An encoder reads the turning of an upright drive shaft and must be held still above it. Take the shaft's axis at the beam's top face as datum.

- The encoder's mounting face lies 138 mm up. It is fixed by two M4 screws, 36 to each side of the axis across the beam.
- A collar on the encoder, 26 in diameter, turns with the shaft and reaches 14 below that face.
- A chain wheel with its chain sweeps a radius of 124, up to a height of 117.
- The beam has two M8 threads, 186 to one side of the axis and ±18 along the beam. An upright plate stands 225 to that side.
- The encoder weighs under 0.4 kg, and its spring coupling takes up small errors of position.
- 25 a year, indoors, under a cover.

The fixing points lie outside the chain and the encoder above it, so the arm must rise beside the chain and reach back over it. One strip of S235, 4 thick and 64 wide, does this with two bends of inner radius 4. The load is a few newtons, and the encoder's coupling forgives the bends' tolerance.

The post's inner face is 158 from the axis, which leaves 34 mm to the chain. The foot ends at 202, 23 short of the upright plate. The arm's underside, at 134, passes 17 above the chain.

A 30 mm hole lets the turning collar through with 2 mm all round. The M4 threads are tapped in the sheet, because there is no room for a spanner over the chain wheel. Two 9 mm holes in the foot take the M8 screws.

CAD program (build123d, mm):

```python
"""Encoder arm."""

from build123d import *

ARM_W, ARM_T, ARM_R, ARM_H, ARM_POST_Y, ARM_FOOT_Y, ARM_END_Y = 64, 4, 4, 138, -160, -202, 48
ARM_SCREWS = [(x, -186) for x in (-18, 18)]
ARM_HOLE_D, ENCODER_LUG_Y = 30, 36
CLEAR = {4: 4.5, 5: 5.5, 6: 6.6, 8: 9, 10: 11, 12: 13.5, 16: 17.5, 20: 22}
DOWN = (Align.CENTER, Align.CENTER, Align.MAX)


def hole(d, depth):
    Cylinder(d / 2, depth, align=DOWN, mode=Mode.SUBTRACT)


def bent_strip(points, t, radius):
    """The section of a strip that is bent along its middle line."""
    with BuildSketch() as section:
        with BuildLine():
            FilletPolyline(*points, radius=radius + t / 2)
        trace(line_width=t)
    return section.sketch


ARM_LINE = [(ARM_FOOT_Y, ARM_T / 2), (ARM_POST_Y, ARM_T / 2), (ARM_POST_Y, ARM_H - ARM_T / 2), (ARM_END_Y, ARM_H - ARM_T / 2)]

with BuildPart() as arm:
    extrude(Plane.YZ * bent_strip(ARM_LINE, ARM_T, ARM_R), amount=ARM_W / 2, both=True)
    with Locations((0, 0, ARM_H)):
        hole(ARM_HOLE_D, ARM_T)
        with GridLocations(0, 2 * ENCODER_LUG_Y, 1, 2):
            hole(4, ARM_T)
    with Locations(*[(x, y, ARM_T) for x, y in ARM_SCREWS]):
        hole(CLEAR[8], ARM_T)

result = arm.part
```
